Please design the upper platform of a classroom robot. Pupils screw controllers and sensors to it with M3 screws, in hole patterns that nobody knows beforehand. It carries 0.5 kg.

Origin at the robot's middle, x toward the back. The platform rests on two flanges and is held by four M3 screws at x = -38 and 13, y = ±45.5. The tyres below reach out to y = ±82.5, between x = -41.5 and 23.5, and their tops are 10.5 mm under the platform. Fingers and cables should be kept off them.

A standard hobby servo drops in at x = 38: its body is about 40 x 20 mm and may lie either way round, and its screws are on 49 x 10 mm. A toggle switch with an M6 bush goes at (40, -50) and a charging jack with an M8 bush at (40, -35). The robot may take up 190 x 190 mm. Indoor use; 2,000 a year.

Unknown hole patterns rule out a grid of holes, so the platform is covered in slots 4 mm wide, in which an M3 screw slides. Seven run across at a pitch of 11 mm, eight run lengthwise, and twelve follow the rim on a radius of 77 mm. The metal between neighbouring cross slots is 7 mm wide. The four fixing screws use one pair of lengthwise slots, so they need no holes of their own.

A disc of 170 mm covers most of both tyres and has no corners to catch when the robot turns. It is 1.5 mm 5052-H32, light and stiff enough for 5 N between four screws.

All of it is flat profile, so laser cutting makes it without a tool, followed by deburring and black powder coat. The servo's opening is 41 x 21 mm, with its length along x and four 4.5 mm holes. Switch and jack get holes 0.4 mm over their bushes.

The model, in CadQuery:

```python
"""Top deck."""

import math

import cadquery as cq

DECK_D, SHEET, BEND_R = 170, 1.5, 1.5
SLOT_W, RIM_SLOT_R = 4, 77
WALL_Y = 53.5
CLINCH_TO_BEND = 5
RIM_SLOTS, RIM_SLOT_SPAN = 12, 21.5
SLOT_PITCH = 11
CROSS_SLOTS, CROSS_SLOT_X, CROSS_SLOT_L = 7, 5.5, 52
TOP_SCREW_Y = WALL_Y - SHEET - BEND_R - CLINCH_TO_BEND
LONG_SLOT_ENDS = [(-61, 7), (-40.5, 15.5), (-40.5, 7), (-9.5, 7)]  # from the inside out; the screws sit in the second
SERVO_X, SERVO_OPENING, SERVO_HOLES, SERVO_HOLE_D = 38, (41, 21), (49, 10), 4.5  # standard-size hobby servo
SERVO_RIB_SLOT = (55, SHEET)  # as wide as the sheet is thick
SERVO_SIDE_SLOT, SERVO_SIDE_Y = (47, 6), 20.5
SWITCH_AT = (40, -50)
JACK_AT = (40, -35)
PANEL_PLAY = 0.4
SWITCH_BUSH = (6, 8.9)
JACK_BUSH = (8, 4.5)
SIDES = (-1, 1)


def both_sides(points):
    return [(x, side * y) for x, y in points for side in SIDES]


def polar(radius, angle):
    return radius * math.cos(math.radians(angle)), radius * math.sin(math.radians(angle))


def arc_slot(radius, middle, span, width):
    inner, outer = radius - width / 2, radius + width / 2
    start, end = middle - span / 2, middle + span / 2
    return (
        cq.Workplane("XY")
        .moveTo(*polar(outer, start))
        .threePointArc(polar(outer, middle), polar(outer, end))
        .tangentArcPoint(polar(inner, end), relative=False)
        .threePointArc(polar(inner, middle), polar(inner, start))
        .tangentArcPoint(polar(outer, start), relative=False)
        .close()
        .extrude(SHEET)
    )


def servo_cutout():
    return (
        cq.Workplane("XY")
        .rect(*SERVO_OPENING)
        .extrude(SHEET)
        .edges("|Z")
        .fillet(SHEET / 2)
        .union(cq.Workplane("XY").slot2D(*SERVO_RIB_SLOT).extrude(SHEET))
        .union(cq.Workplane("XY").rarray(*SERVO_HOLES, 2, 2).circle(SERVO_HOLE_D / 2).extrude(SHEET))
        .union(cq.Workplane("XY").pushPoints(both_sides([(0, SERVO_SIDE_Y)])).slot2D(*SERVO_SIDE_SLOT).extrude(SHEET))
    )


deck = cq.Workplane("XY").circle(DECK_D / 2).extrude(SHEET)

for k in range(RIM_SLOTS):
    deck = deck.cut(arc_slot(RIM_SLOT_R, k * 360 / RIM_SLOTS, RIM_SLOT_SPAN, SLOT_W))

deck = (
    deck.pushPoints([(CROSS_SLOT_X - k * SLOT_PITCH, 0) for k in range(CROSS_SLOTS)])
    .slot2D(CROSS_SLOT_L, SLOT_W, 90)
    .cutBlind(SHEET)
)

for k, (x0, x1) in enumerate(LONG_SLOT_ENDS):
    deck = (
        deck.pushPoints(both_sides([((x0 + x1) / 2, TOP_SCREW_Y + (k - 1) * SLOT_PITCH)]))
        .slot2D(x1 - x0, SLOT_W)
        .cutBlind(SHEET)
    )

deck = deck.cut(servo_cutout().translate((SERVO_X, 0, 0)))

for at, (bush_d, _) in ((SWITCH_AT, SWITCH_BUSH), (JACK_AT, JACK_BUSH)):
    deck = deck.pushPoints([at]).circle((bush_d + PANEL_PLAY) / 2).cutBlind(SHEET)

result = deck
```
